- Cage round one propeller under the stern of a bait boat. It keeps weed and fingers off the blades, and the boat stands on it ashore.
- Datum: middle of the propeller, on its axis. The disc is 34 mm across.
- Four seats on the hull lie 18.5 mm above the axis, 29 mm to each side, at 20 mm ahead and 18 mm aft, for 2.9 mm screws from below.
- The motor's housing ends in a flange 27 mm ahead, 44 mm wide over its lugs. From there a cone runs back to the propeller.
- The ground is 38.5 mm below the axis.
- Water must reach the propeller freely from the front and the sides.
- The loaded boat weighs about 40 N, and may be set down on one cage first.
- 40,000 a year; gravel, mud, fresh water.

A U-shaped tunnel, barred at both ends, lets the propeller draw straight from ahead. I give it 22.5 mm of inside radius and a 2.6 mm wall. The sides pass the blade tips by about 5.7 mm, and the bottom lies 15.5 mm below them.

Ten slots, 5 mm wide, go through the bottom and two windows through each side, so water comes in all round while stems of weed lie across the bars. The ends are raked by 7.5 degrees, so that the mould's core can shut off along them.

Without bars, a finger 12 mm thick would pass the 16 mm windows and both ends, and weed would drift in from ahead through the 15 mm under the motor's housing. So each window has two upright bars 2.2 mm thick, evenly spaced, which leave gaps of 3.9 mm: the blade tips pass only 8.3 mm behind its outer face, and a fingertip reaches that far through a 7 mm gap. Both ends have five upright bars 2 mm thick at 8 mm pitch, and 4.5 mm deep for stiffness. They are tied across the top astern and kept 1 mm clear of the housing ahead. Gaps of 6 mm are enough there, as the blades turn 19 mm or more behind them.

Two places need more than bars. Ahead, 10.5 mm would stay open in each top corner, beside the round housing; a tab on the wall narrows it to 7 mm, and still passes the housing and its screws when the cage is lifted straight on. Astern, the hull is hollowed to 8 mm above the cage; a crest on the tie leaves 6 mm.

Ahead of the blades some 1,700 mm² stay open to the water, 850 in front, 580 in the sides and 260 in the bottom, against 908 mm² for the disc. The bars astern stand across a quarter of the wash. At a drag coefficient of 1.5 that costs 1.5 × 0.25 / 2, about a fifth of the thrust at rest, and I accept it for the sake of fingers.

Two skids run along the bottom, on the bars between the slots. They reach the ground and take the wear and the weight. Four lugs stand out from the top edges for the screws, and one cage serves either side of the boat.

It is moulded in ABS. The core fills the tunnel, blades in the cavity form the slots, two slides form the windows, and two more form the gaps at the ends. The sides lean 1 degree so that the core draws.

The part in CadQuery (millimetres):

```python
"""Weed guard. The origin lies 10 mm below the propeller's axis and 1 mm ahead of its middle; y points aft, z up."""

import math
import cadquery as cq

WALL = 2.2
SIDES = (1, -1)  # port, starboard
TAP_CLEAR = 3.3
FLOOR_Z = 58
GUARD_Z = 28.5
GUARD_R = 22.5
GUARD_WALL = 2.6
GUARD_L = 52
GUARD_RAKE = 7.5
GUARD_DRAFT = 1
GUARD_TOP, GUARD_WINDOW_Z, GUARD_WINDOW_H = FLOOR_Z - 1 - GUARD_Z, 8, 25
GUARD_LUG, GUARD_PITCH, GUARD_SCREWS = 7, 8.4, [(side * 29, end * 19) for side in SIDES for end in SIDES]
WINDOW_GAP, WINDOW_PITCH = 3.8, 6.1  # two bars stand in each window
BAR_T, BAR_DEEP, BAR_START = 2.2, 4.5, 14  # bars across the ends; they thin a little outward, for the mould's slides
FRONT_BARS = [(-16, 2), (-8, -5), (0, -6.5), (8, -5), (16, 2)]  # (x, top): ahead they stop under the motor's housing
TIE_H, CREST_W, CREST_H = 2.5, 24, 2  # the crest stands up into the hull's hollow
TAB_X, TAB_AHEAD, TAB_Z = 16.9, 23.2, 18  # inner edge, front and foot of the tabs beside the housing


def guard_section(r, top):
    lean = math.radians(GUARD_DRAFT)
    side, low = r * math.cos(lean), -r * math.sin(lean)
    wide = side + (top - low) * math.tan(lean)
    return (
        cq.Workplane("XZ")
        .moveTo(-side, low)
        .threePointArc((0, -r), (side, low))
        .lineTo(wide, top)
        .lineTo(-wide, top)
        .close()
    )


def guard_windows(side):
    outline = (
        cq.Sketch()
        .push([(y + bay * WINDOW_PITCH, GUARD_WINDOW_Z) for y in (-10, 10) for bay in (-1, 0, 1)])
        .rect(WINDOW_GAP, GUARD_WINDOW_H)
        .reset()
        .vertices()
        .fillet(1)
    )
    return (
        cq.Workplane("YZ")
        .workplane(offset=side * (GUARD_R - 3))
        .placeSketch(outline)
        .extrude(side * 60, taper=-1)
    )


def guard_side():
    """The guard from the side, with its raked ends."""
    rake = (GUARD_TOP + GUARD_Z) * math.tan(math.radians(GUARD_RAKE))
    return (
        cq.Workplane("YZ")
        .polyline([
            (-GUARD_L / 2, GUARD_TOP),
            (rake - GUARD_L / 2, -GUARD_Z),
            (GUARD_L / 2 - rake, -GUARD_Z),
            (GUARD_L / 2, GUARD_TOP),
        ])
        .close()
    )


def guard_bars(ahead, tops):
    return (
        cq.Workplane("XZ")
        .workplane(offset=ahead * BAR_START)
        .pushPoints([(x, top - GUARD_Z) for x, top in tops])
        .rect(BAR_T, 2 * GUARD_Z)
        .extrude(ahead * GUARD_L, taper=0.5)
    )


def guard_room():
    """The tunnel, less what closes its ends: upright bars, their tie astern, and a tab in each top corner ahead."""
    lean = math.tan(math.radians(GUARD_RAKE))
    low, high = (GUARD_L / 2 - BAR_DEEP + rise * lean for rise in (-70, 20))
    tie = (
        cq.Workplane("XZ")
        .workplane(offset=-BAR_START)
        .center(0, GUARD_TOP)
        .rect(3 * GUARD_R, 2 * TIE_H)
        .extrude(-GUARD_L, taper=0.5)
    )
    tabs = (
        cq.Workplane("XZ")
        .workplane(offset=BAR_START)
        .pushPoints([(side * (TAB_X + 4), TAB_Z + GUARD_R / 2) for side in SIDES])
        .rect(8, GUARD_R)
        .extrude(TAB_AHEAD - BAR_START, taper=0.5)
    )
    # the room between the two ends, raked like them
    between = (
        cq.Workplane("YZ")
        .polyline([(-low, GUARD_TOP - 70), (low, GUARD_TOP - 70), (high, GUARD_TOP + 20), (-high, GUARD_TOP + 20)])
        .close()
        .extrude(GUARD_L, both=True)
    )
    bars = (
        guard_bars(1, FRONT_BARS)
        .union(guard_bars(-1, [(x, GUARD_TOP) for x, _ in FRONT_BARS]))
        .union(tie)
        .union(tabs)
        .cut(between)
    )
    return guard_section(GUARD_R, GUARD_TOP + 1).extrude(GUARD_L, both=True).cut(bars)


lugs = (
    cq.Workplane("XY")
    .workplane(offset=GUARD_TOP)
    .pushPoints([(0, y) for _, y in GUARD_SCREWS[:2]])
    .slot2D(2 * GUARD_SCREWS[0][0] + GUARD_LUG, GUARD_LUG)
    .pushPoints(GUARD_SCREWS)
    .circle(TAP_CLEAR / 2)
    .extrude(-WALL)
)

# skids that the boat stands on
skids = (
    cq.Workplane("XY")
    .workplane(offset=-GUARD_Z)
    .rarray(GUARD_PITCH, 1, 2, 1)
    .slot2D(34, 1.8, 90)
    .extrude(GUARD_Z - GUARD_R, taper=-4)
)

# crest on the tie
crest = cq.Workplane("XY").box(CREST_W, BAR_DEEP - 1.5, 2 * CREST_H).translate(
    (0, GUARD_L / 2 - BAR_DEEP / 2, GUARD_TOP)
)

floor_slots = (
    cq.Workplane("XY")
    .workplane(offset=-GUARD_Z)
    .rarray(GUARD_PITCH, 17, 5, 2)
    .slot2D(11.5, 5, 90)
    .extrude(GUARD_Z - 11, taper=0.7)
)

guard = (
    guard_section(GUARD_R + GUARD_WALL, GUARD_TOP)
    .extrude(GUARD_L, both=True)
    .intersect(guard_side().extrude(GUARD_L, both=True))
    .union(lugs)
    .union(skids)
    .cut(guard_room())
    .union(crest)
    .cut(floor_slots)
)
for side in SIDES:
    guard = guard.cut(guard_windows(side))

result = guard
```
